Design the wheel that holds up the returning top run of a rubber track on a vineyard robot. It turns freely on a fixed axle, in mud, at about 190 rpm.

From the middle of the wheel, on its axis:
- the track's inner face runs 55 mm above
- two rows of guide horns hang from it, 22 mm deep, from 17 to 31 mm to each side
- a steel plate lies 63 mm below
- the brackets' inner faces stand 38 mm to each side; caps and shims on the axle need 7 mm of that
- two 6205 bearings, 25 x 52 x 15 mm, whose inner rings are clamped on the axle's shoulders
- outside each bearing, a 52 mm shaft seal 7 mm wide

Allow 500 N when the track whips. 300 wheels a year.

The horns shape this wheel. Its rim is 30 mm wide, so it runs between the two rows with 2 mm to spare each side, but only 1 mm at the horns' tips, which first meet the slope at the rim's foot. Beyond the rim it steps down to a hub of 64 mm, which passes under the horns' tips by 1 mm: tight, but a 52 mm bearing needs that hub, and 6 mm of wall is left round its seat.

The hub is 62 mm long, enough for bearing and seal at each end. It is turned from C45 hollow bar in two chuckings, one for each end. The seats are 0.015 mm under the bearing's size, so the outer rings are pressed in. One seat is 0.5 mm deeper than the other; the inner rings are already fixed by the axle, and without that play the two bearings would be braced against each other. The rim's 55 mm radius meets the track and clears the plate by 8 mm.

CAD program (build123d, mm):

```python
"""Carrier wheel; z runs along its axle, from the wheel's middle."""

from build123d import *

LEAD_IN = 1
SEAT_GRIP = 0.015
SEAT_FLOAT = 0.5
CARRIER_R = 55
B6205 = (25, 52, 15, 33.6)
RIM_HALF = 15
HUB_HALF = 31
MUD_SEAL_ROOM = 8


def outline(points, plane=Plane.XY):
    """A sketch through (u, v) or (u, v, corner radius)."""
    with BuildSketch(plane) as sketch:
        Polygon(*[p[:2] for p in points], align=None)
        for u, v, r in (p for p in points if len(p) == 3):
            fillet(sketch.vertices().sort_by_distance((u, v, 0))[0], r)
    return sketch.sketch


def lathe(outside, inside=()):
    """Half the section of a round piece from rows (radius, z), both with z rising."""
    return outline([*outside, *(inside[::-1] or [(0, outside[-1][1]), (0, outside[0][1])])], Plane.XZ)


def both_ends(half):
    return [(r, -z) for r, z in half[::-1]] + half


CARRIER_HUB_R = 32


def bearing_seats(bearing, mouth, beyond=()):
    """Rows of a wheel's bore, with a seat for a bearing and its seal at each end."""
    r, floor = (bearing[1] - SEAT_GRIP) / 2, mouth - MUD_SEAL_ROOM - bearing[2]
    low, high = ([(bearing[1] / 2 - 5, z), (r, z), (r, mouth - LEAD_IN), (r + LEAD_IN, mouth), *beyond] for z in (floor, floor - SEAT_FLOAT))
    return [(u, -z) for u, z in low[::-1]] + high


def wheel_rows(r, hub):
    return both_ends([(r, RIM_HALF - 2), (r - 2, RIM_HALF), (hub + 2, RIM_HALF), (hub, RIM_HALF + 2), (hub, HUB_HALF - LEAD_IN), (hub - LEAD_IN, HUB_HALF)])


CARRIER_OUT, CARRIER_IN = wheel_rows(CARRIER_R, CARRIER_HUB_R), bearing_seats(B6205, HUB_HALF)
outside = CARRIER_OUT
inside = CARRIER_IN

with BuildPart() as part:
    revolve(lathe(outside, inside), Axis.Z)

result = part.part
```
